A lead screw about a metre long is held firmly at its motor end. This piece guides the other end, where the screw must turn at up to 472 rpm and slide lengthwise by about 0.2 mm as it grows less with heat than its aluminium base. The screw's journal is 7.93 mm across and 23 mm long, and begins 1 mm in front of the inner face of an aluminium block. The block is 19 mm thick with a 14 mm bore, and is open on its outer side. The load is only half the screw's weight, about 4 N. All of it works in vacuum with a film of vacuum grease, and 60 are made a year.

With 4 N at 0.2 m/s a plain bush is enough, and the journal can slide lengthwise in it. A ball bearing would also do, with its outer ring free to slide in the block, but the bush is a single plain piece. Phosphor bronze runs well against stainless steel with little grease. The bush is turned from bar, reamed and parted off.

The body is 14.045 mm for the 14 mm bore, a press of 0.045 mm, and 19 mm long, so it fills the block. The press closes the 8 mm bore by about 0.02 mm. That leaves the journal 0.05 mm of play in diameter: free to turn and slide, but still a guide.

A flange 20 mm wide and 4 mm thick stops against the block's outer face and sets the depth. It also lengthens the bearing, so 22 mm of the journal is carried. Both ends of the bore have a 0.4 mm lead-in for the journal, and the outer rims are chamfered 0.5 mm to start the press.

The model, in CadQuery:

```python
"""Idle bush."""

import cadquery as cq

LEAD_IN = 0.4
LARGE = dict(bore=8)
END_T = 19
BUSH_D = 14
BUSH_FLANGE = 20
BUSH_FLANGE_T = 4
BUSH_CHAMFER = 0.5
BUSH_TIGHT = 0.045

bush = (
    cq.Workplane("XY")
    .circle(BUSH_FLANGE / 2)
    .extrude(-BUSH_FLANGE_T)
    .faces(">Z")
    .workplane()
    .circle((BUSH_D + BUSH_TIGHT) / 2)
    .extrude(END_T)
)
bush = bush.faces("<Z or >Z").edges().chamfer(BUSH_CHAMFER)
bush = bush.faces(">Z").workplane().hole(LARGE["bore"])
bush = bush.edges(cq.selectors.RadiusNthSelector(0)).chamfer(LEAD_IN)

result = bush
```
